We need the housing for the batteries and electronics at the tail of a radio-controlled mower. Measure x rearward from the engine bay's rear boundary, y to the left from the middle, z from the ground.

It sits between side plates at y ±297. Their top edge is at z 555 and falls rearward at 40 degrees from x 47. A door frame closes the back, its front face at x 123, with an opening that starts at z 302; the door's outer face is at x 128.5. Two batteries, 7.8 kg in total, must slide straight in, held by M6 bolts at x 57, y ±172.

The front carries an electronics tray (M6 at y 0, z 531 and y ±40, z 413), a regulator on the bay side (M5 at y ±93, z 366), a small fuse block (M6 at y 235 and 285, z 398), and 50 mm lead grommets at y ±256, z 492 and y 184, z 366. Five switchgear units, each on two M6 bolts 70 apart, stand beside the batteries. A 22 mm antenna goes on top. Rain and dust all day; 500 a year.

Water must stay off the electronics, so floor, front wall, flat roof and sloping roof are one sheet of 2 mm DC01, laser-cut and bent three times. There is no seam over the contents. The sheet is 594 mm wide and fills the space between the side plates, where it is welded.

The floor's upper face is at z 302, level with the door opening, so the batteries slide in without a step. The sloping roof runs 120 mm down at 40 degrees and ends 8 mm behind the door's face, so it drips clear of the door.

All holes are cut in the flat blank. The wall has three 50 mm grommet holes, 6.6 mm holes for the tray and fuse block, and two 5 mm holes for the regulator's pressed-in studs. The floor has twelve 6.6 mm holes: ten for the switchgear on either side and two for the batteries. The antenna's 22.5 mm hole is in the slope, where water runs off.

The model, in FreeCAD:

```python
"""Rear box. Here x points forward, and the engine bay's rear boundary is at x -305; y and z are the brief's."""

import FreeCAD as App
import Part
from FreeCAD import Vector
from math import cos, radians, sin, tan

SIDES = -1, 1
CLEAR = {3: 3.4, 4: 4.5, 5: 5.5, 6: 6.6, 8: 9, 10: 11, 12: 13}  # clearance holes by thread


def polar(centre, radius, angle):
    return centre[0] + radius * cos(radians(angle)), centre[1] + radius * sin(radians(angle))


PLATE = 4
MEDIUM = 3
BOX_SHEET = 2
HALF = 300
INNER = HALF - MEDIUM
SLOPE = 40
PANEL_HOLE = 22.5
BOX_FRONT, BOX_TOP, BOX_CORNER = -305, 553, -350
BOX_FLOOR, BOX_BACK, EAVE = 300, -430, 120  # the roof runs so far down the slope, and sheds water beyond the door
ANTENNA_Y, ANTENNA_DOWN = 130, 76
GROMMETS, GROMMET_HOLE = {"right": (-256, 492), "left": (256, 492), "loom": (184, 366)}, 50
TRAY_SCREWS = [(0, 531), (-40, 413), (40, 413)]
BLOCK_AT = (260, 398)
BLOCK_SPAN = 50
BATTERY_X = -362
STRAP_BOLT = 172
FLOOR_UNITS = {"main fuse": (-328, 245), "charge fuse": (-366, 245), "shunt": (-404, 245), "contactor": (-338, -243), "solenoid": (-394, -243)}
FLOOR_BOLTS = 70
REGULATOR_Z = 366
REGULATOR_STUDS = 186


def inset(points, depth):
    """An open line of corners, moved to its right by depth."""
    ways = [(b - a).normalize() for a, b in zip(points, points[1:])]
    rights = [Vector(way.z, 0, -way.x) for way in ways]
    return [p + (a + b) * (depth / (1 + a.dot(b))) for p, a, b in zip(points, [rights[0], *rights], [*rights, rights[-1]])]


def rounded(points, radius):
    """The edges of an open line of corners, with an arc at each bend."""
    edges = []
    start = points[0]
    for a, b, c in zip(points, points[1:], points[2:]):
        back, ahead = (a - b).normalize(), (c - b).normalize()
        half = back.getAngle(ahead) / 2
        first = b + back * (radius / tan(half))
        last = b + ahead * (radius / tan(half))
        middle = b + (back + ahead).normalize() * (radius / sin(half) - radius)
        edges += [Part.LineSegment(start, first).toShape(), Part.Arc(first, middle, last).toShape()]
        start = last
    return edges + [Part.LineSegment(start, points[-1]).toShape()]


def folded(points, thickness, radius):
    """The section of a bent sheet that lies to the right of a line of corners, which all turn right; radius is inside."""
    near = [Vector(x, 0, z) for x, z in points]
    far = inset(near, thickness)
    edges = rounded(near, radius + thickness) + rounded(far, radius)
    edges.append(Part.LineSegment(near[0], far[0]).toShape())
    edges.append(Part.LineSegment(near[-1], far[-1]).toShape())
    return Part.Face(Part.Wire(Part.sortEdges(edges)[0]))


def down_slope(way):
    """The point of the box's sloping roof, so far from the box's top corner."""
    return polar((BOX_CORNER, BOX_TOP), way, 180 + SLOPE)


def drill(diameter, point, way):
    """A cutter through the sheet at a point of its face."""
    return Part.makeCylinder(diameter / 2, 2 * PLATE, point - way * PLATE, way)


STUD_HOLE = 5
FLOOR_TOP = BOX_FLOOR + BOX_SHEET
BLOCK_BOLTS = [(BLOCK_AT[0] + way * BLOCK_SPAN / 2, BLOCK_AT[1]) for way in SIDES]
FLOOR_HOLES = [(x, y + way * FLOOR_BOLTS / 2) for x, y in FLOOR_UNITS.values() for way in SIDES] + [(BATTERY_X, side * STRAP_BOLT) for side in SIDES]
WALL_STUDS = [(way * REGULATOR_STUDS / 2, REGULATOR_Z) for way in SIDES]

corners = [down_slope(EAVE), (BOX_CORNER, BOX_TOP), (BOX_FRONT, BOX_TOP), (BOX_FRONT, BOX_FLOOR), (BOX_BACK + BOX_SHEET, BOX_FLOOR)]
section = folded(corners, BOX_SHEET, BOX_SHEET)
box = section.translated(Vector(0, -INNER, 0)).extrude(Vector(0, 2 * INNER, 0))

x, z = down_slope(ANTENNA_DOWN)
holes = [drill(PANEL_HOLE, Vector(x, ANTENNA_Y, z), Vector(-sin(radians(SLOPE)), 0, cos(radians(SLOPE))))]
for places, hole in ((GROMMETS.values(), GROMMET_HOLE), (TRAY_SCREWS + BLOCK_BOLTS, CLEAR[6]), (WALL_STUDS, STUD_HOLE)):
    holes += [drill(hole, Vector(BOX_FRONT - BOX_SHEET, y, z), Vector(1, 0, 0)) for y, z in places]
holes += [drill(CLEAR[6], Vector(x, y, FLOOR_TOP), Vector(0, 0, 1)) for x, y in FLOOR_HOLES]

result = box.cut(holes)
Part.show(result)
```
